- Job: hold a safety laser scanner beside a roof beam. Its front points along the beam, and it watches an upright plane square to the beam.
- Scanner: 80 mm square back, 0.8 kg, 95 mm deep, four M5 threads on a 60 mm square. Datum: the middle of its back, u sideways, v up.
- A plug and its lead leave the back at the datum, straight to the rear. The lead then bends down into a hole in the beam's flat side, 95 mm behind the scanner's back and at v = -38. The plug must go in with the scanner mounted. Allow 20 mm of width.
- Beam: steel tube with a 3.2 mm wall, painted after the bracket is welded on. Its flat side is at u = -54.25 and runs from v = -81.5 to -18, with corners rounded to about 6.4 mm.
- A ladder may knock the scanner with 200 N in any direction; it mustn't lose its aim.
- One per cell, 60 a year.

The scanner's back is square to the beam, so a flat plate welded on edge reaches both, with no fold to hold true. It is 4.76 mm mild steel, laser cut.

Its welded edge is 49.5 mm long and stays 7 mm inside the beam's corners, so the whole seam lies on flat wall. From there the outline widens to the scanner's 80 mm, with four 5.5 mm holes for its screws.

A slot 20 mm wide runs from the top edge to 10 mm below the plug's middle. The plug goes in from behind, and the scanner can be lifted off with its lead still plugged in; with a round hole it would have to be unplugged first.

A hard knock is 200 N at the upper far corner, square to the plate. Over 94 mm it bends the 49.5 x 4.76 mm of plate at the seam to about 100 MPa, and it twists it to about 50 MPa. Together that counts as some 135 MPa, and a slanting knock on the scanner's front as about 150: no lasting bend.

The model, in build123d:

```python
"""Scanner bracket. Slotted from above for the scanner's lead."""

from collections import namedtuple
from build123d import *

PLATE_5 = 4.76
PITCH = {3: 0.5, 4: 0.7, 5: 0.8, 6: 1, 8: 1.25, 10: 1.5, 12: 1.75, 16: 2, 18: 1}  # coarse threads, except M18, which is fine
CLEAR = {3: 3.4, 4: 4.5, 5: 5.5, 6: 6.6, 8: 9, 10: 11, 12: 13.5, 16: 17.5}
LEAD_IN = 0.5
WAYS = {"+X": (1, 0, 0), "-X": (-1, 0, 0), "+Y": (0, 1, 0), "-Y": (0, -1, 0), "+Z": (0, 0, 1), "-Z": (0, 0, -1)}
Cut = namedtuple("Cut", "kind way start end points size")


def corners(length, width, at=(0, 0)):
    return [(at[0] + i * length / 2, at[1] + j * width / 2) for i, j in ((-1, -1), (1, -1), (1, 1), (-1, 1))]


POST = 63.5
POST_Y = 786
CELL_H = 2300
HEADER_Z = CELL_H - POST
SCANNER_AT = (-700, 2318)
SCANNER = 80
SCANNER_SCREWS = corners(60, 60)
SCANNER_BRACKET_CUTS = [Cut("bore", "+Z", PLATE_5, 0, SCANNER_SCREWS, CLEAR[5])]
FROM_TOP = (Align.CENTER, Align.CENTER, Align.MAX)


def spot(way, level, point=(0, 0)):
    """A place on the plane at `level`, its z pointing along `way`."""
    origin = list(point)
    origin.insert("XYZ".index(way[1]), level)
    return Plane(origin=origin, x_dir=(0, 1, 0) if way[1] == "X" else (1, 0, 0), z_dir=WAYS[way]).location


def spots(way, level, points):
    return [spot(way, level, point) for point in points]


def shape(points, radius=0, plane=Plane.XY):
    """A sketched polygon with rounded corners."""
    with BuildSketch(plane, mode=Mode.PRIVATE) as sketch:
        turning = sum(a[0] * b[1] - a[1] * b[0] for a, b in zip(points, [*points[1:], points[0]]))
        Polygon(*(points if turning > 0 else points[::-1]), align=None)
        if radius:
            fillet(sketch.vertices(), radius)
    return sketch.sketch


def slab(points, start, end, radius=0, axis="Z", mode=Mode.ADD):
    """A polygon on the two other axes, extruded from start to end."""
    plane = {"X": Plane.YZ.offset(start), "Y": Plane.XZ.offset(-start), "Z": Plane.XY.offset(start)}[axis]
    extrude(shape(points, radius, plane), end - start, dir=WAYS["+" + axis], mode=mode)


def machine(cuts):
    """Takes the machined features out of the part in work."""
    for kind, way, start, end, points, size in cuts:
        depth, places = abs(end - start), spots(way, start, points)
        if kind in ("face", "pocket"):
            for place in places:
                extrude(shape(corners(*size[:2]), size[2], Plane(place)), -depth, mode=Mode.SUBTRACT)
            continue
        if kind == "recess":
            with BuildSketch(*places, mode=Mode.PRIVATE) as ring:
                Circle(size[1] / 2)
                Circle(size[0] / 2, mode=Mode.SUBTRACT)
            extrude(ring.sketch, -depth, mode=Mode.SUBTRACT)
            continue
        with Locations(*places):
            Cylinder(size / 2, depth, align=FROM_TOP, mode=Mode.SUBTRACT)
            if kind == "tap":
                Cylinder(round(size - PITCH[size], 1) / 2, depth + 2 * PITCH[size], align=FROM_TOP, mode=Mode.SUBTRACT)
            if kind == "seat":
                Cone(size / 2, size / 2 + LEAD_IN, LEAD_IN, align=FROM_TOP, mode=Mode.SUBTRACT)


def plate(outline, thickness, radius=0, cuts=()):
    with BuildPart() as part:
        slab(outline, 0, thickness, radius)
        machine(cuts)
    return part.part


half, header = SCANNER / 2, POST / 2 - POST_Y - SCANNER_AT[0]
foot = [(header, z - SCANNER_AT[1]) for z in (CELL_H - 7, HEADER_Z + 7)]
slot = [(10, half), (10, -10), (-10, -10), (-10, half)]

result = plate([*foot, (half, -half), (half, half), *slot, (-half, half)], PLATE_5, 0, SCANNER_BRACKET_CUTS)
```
